- Carries the glass code disc of an optical encoder on a motor shaft. Zero is the shaft's shoulder, 11 mm across.
- Shaft beyond it: ground stub, 7.99 mm thick and 8.5 mm long, with a flat 4 mm long centred at 3.7 mm.
- Disc: 33 mm outside, 12 mm bore, 1 mm thick. Its near face must lie at 7.5 mm, since a fixed sensor waits 1 mm beyond the far face and nothing is adjusted.
- The disc's bore may be 0.1 mm off the centre of its tracks. The tracks must run true within 0.01 mm, so the disc is pushed into place under a microscope and glued.
- A lamp holder stands beside the hub, below the disc: keep within 11 mm of the axis there. A board lies at 10.4 mm.
- 4500 rpm, both ways, with quick reversals; up to 100 C.
- Yearly need: 20,000.

Two things matter: the disc's face must lie at 7.5 mm and run square to the bore. Turning does both in one chucking, so the bore (8 H6) and the disc's seat are cut together, in 6061, which adds little inertia.

The boss is 16 mm across. That leaves 4 mm of wall for an M3 set screw at 3.7 mm, which bears on the shaft's flat, so the hub can't slip when the motor reverses.

A flange, 20 mm across and 1.5 mm thick, gives the glue a seat and stays 1 mm inside the lamp holder's limit. The spigot is 11.6 mm, 0.4 mm smaller than the disc's bore. That is 0.2 mm a side: 0.1 mm for the error of the bore, and the rest so that the aluminium can grow when hot without cracking the glass. It stands 1.2 mm high, just past the disc and well short of the board.

CAD program (build123d, mm):

```python
"""Encoder hub."""

from build123d import *

LEAD_IN = 0.3
STUB_D = 8
HUB_AT = 97.5
HUB_D, HUB_FLANGE_D, HUB_FLANGE_T, HUB_SPIGOT_L, SET_SCREW_AT = 16, 20, 1.5, 1.2, 101.2
DISC_AT = 105
DISC_BORE = 12
DISC_PLAY = 0.4
HUB_SPIGOT_D = DISC_BORE - DISC_PLAY  # room to centre the disc by its track, and for the hub to grow when hot
BOTTOM = (Align.CENTER, Align.CENTER, Align.MIN)


def half_section(points):
    """A sketch of (radius, z) corners, to revolve about z."""
    with BuildSketch(Plane.XZ) as section:
        Polygon(*points, align=None)
    return section.sketch


def sleeve_bore(bore, length):
    """A through bore from z = 0 with a lead-in at both ends."""
    r = bore / 2
    return [(r + LEAD_IN, 0), (r, LEAD_IN), (r, length - LEAD_IN), (r + LEAD_IN, length)]


HUB_SEAT = DISC_AT - HUB_AT
HUB_L = HUB_SEAT + HUB_SPIGOT_L
HUB_OUTSIDE = [(HUB_D / 2 - LEAD_IN, 0), (HUB_D / 2, LEAD_IN), (HUB_D / 2, HUB_SEAT - HUB_FLANGE_T), (HUB_FLANGE_D / 2, HUB_SEAT - HUB_FLANGE_T),
               (HUB_FLANGE_D / 2, HUB_SEAT), (HUB_SPIGOT_D / 2, HUB_SEAT), (HUB_SPIGOT_D / 2, HUB_L - LEAD_IN), (HUB_SPIGOT_D / 2 - LEAD_IN, HUB_L)]

with BuildPart() as hub:
    revolve(half_section([*HUB_OUTSIDE, *sleeve_bore(STUB_D, HUB_L)[::-1]]), Axis.Z)
    with Locations(Pos(0, 0, SET_SCREW_AT - HUB_AT) * Rot(-90, 0, 0)):
        Cylinder(3 / 2, HUB_D, align=BOTTOM, mode=Mode.SUBTRACT)  # M3

result = hub.part
```
